Upright at one side of a condenser, this part takes in refrigerant from 32 flat tubes and sends it back through 14 more. All 46 are 16 x 1.8 mm with round edges, spaced 10 mm apart about its middle, and their ends must stand 1 mm past its axis. A partition 3.04 mm thick, 140 mm below the middle, is put in from the side away from the tubes and keeps the lowest nine apart. Their liquid leaves by a 9.525 mm pipe, 200 mm below the middle, also on the side away from the tubes. Closures at both ends have their floors 242.5 mm from the middle, and sockets 20.74 mm across. Proof pressure is 5.9 MPa and burst 8.8 MPa. Joining at 600 °C leaves aluminium at 40 MPa yield and 110 MPa tensile. Our press cannot pierce far round a tube. We need 20,000 a year.

Pressure in annealed metal calls for a round section. The tube ends are 16 mm wide and pass the axis, so the bore must exceed 16 mm. 13/16 inch tube, 20.64 x 1.6 mm, has a bore of 17.44 mm and fits the 20.74 mm sockets. It is 3003 clad with 4045, which supplies filler to its joints.

Proof pressure puts 32 MPa in the plain wall. Between slots, 514 N on 12.8 mm² gives 40 MPa before the joined tubes help, so there is no margin to thin the wall.

The slots are milled, 0.05 mm a side larger than the tubes for the filler. Each mouth opens by 0.35 mm a side, because 46 tubes must find their slots together. The partition's slit is 3.14 mm wide and cuts only the half away from the tubes. The pipe's hole is 9.6 mm. Length is 485 mm, from floor to floor.

CAD program (FreeCAD, mm):

```python
"""Outlet header. It lies along x with its middle at the origin; +x is its lower end, and the tubes enter from +y."""

from math import radians, tan

import FreeCAD as App
import Part
from FreeCAD import Vector

header_d, header_wall = 20.637, 1.6  # 13/16 inch tube, sized to 0.05 inside and out
header_r = header_d / 2
braze_gap = 0.05  # a side, filled by the melted cladding
tube_count, tube_pitch = 46, 10
tube_w = 16
tube_h = 1.8
tube_slot = (tube_w + 2 * braze_gap, tube_h + 2 * braze_gap)
slot_lead, lead_slope = 0.35, tan(radians(30))  # a side: each slot's mouth is a funnel for its tube
nose_y, nose_w = 5.5, 1.6  # the funnel at a slot's two ends: where it begins, from the header's axis, and its width
baffle_t = 3.04
slit_w = baffle_t + 2 * braze_gap
last_pass = 9
outlet_slit = (tube_count / 2 - last_pass) * tube_pitch  # below the middle, so towards +x
corner_x = 247
corner_l = 18
socket_depth = 4.5
header_length = 2 * (corner_x - corner_l / 2 + socket_depth)
pipe_hole = 9.6
pipe_x = -200
pipe_place = Vector(-pipe_x, 0, 0)
slit_x = outlet_slit
port = pipe_place
port_d = pipe_hole


def slot_wire(length, width, y):
    r = width / 2
    z = length / 2 - r
    curves = [
        Part.LineSegment(Vector(r, y, -z), Vector(r, y, z)),
        Part.Arc(Vector(r, y, z), Vector(0, y, z + r), Vector(-r, y, z)),
        Part.LineSegment(Vector(-r, y, z), Vector(-r, y, -z)),
        Part.Arc(Vector(-r, y, -z), Vector(0, y, -z - r), Vector(r, y, -z)),
    ]
    return Part.Wire([curve.toShape() for curve in curves])


mouth = tube_slot[1] / 2 + slot_lead
nose = Part.makeLoft(
    [
        slot_wire(tube_slot[0] - 2 * nose_y * lead_slope, nose_w, 0),
        slot_wire(tube_slot[0] + 2 * (header_r - nose_y) * lead_slope, nose_w, header_r),
    ],
    True,
)
straight = Part.Face(slot_wire(*tube_slot, 0)).extrude(Vector(0, header_d, 0))
low = Vector(0, header_r - mouth / lead_slope, -header_r / 2)
right = Vector(2 * mouth, header_r + mouth / lead_slope, -header_r / 2)
left = Vector(-2 * mouth, header_r + mouth / lead_slope, -header_r / 2)
funnel = Part.Face(Part.makePolygon([low, right, left, low])).extrude(Vector(0, 0, header_r))
slot = nose.fuse(straight).fuse(funnel)
slots = [slot.translated(Vector((i - (tube_count - 1) / 2) * tube_pitch, 0, 0)) for i in range(tube_count)]

axis = Vector(1, 0, 0)
corners = [
    Vector(-header_length / 2, header_r - header_wall, 0),
    Vector(header_length / 2, header_r - header_wall, 0),
    Vector(header_length / 2, header_r, 0),
    Vector(-header_length / 2, header_r, 0),
]
wall = Part.Face(Part.makePolygon(corners + corners[:1])).revolve(Vector(0, 0, 0), axis, 45)
tube = wall
for start in range(45, 360, 45):
    tube = tube.fuse(wall.rotated(Vector(0, 0, 0), axis, start))

slit = Part.makeBox(slit_w, header_d, 2 * header_d, Vector(slit_x - slit_w / 2, -header_d, -header_d))
port_hole = Part.makeCylinder(port_d / 2, header_d, port, Vector(0, -1, 0))

result = tube.cut(slots).cut(slit).cut(port_hole)
Part.show(result)
```
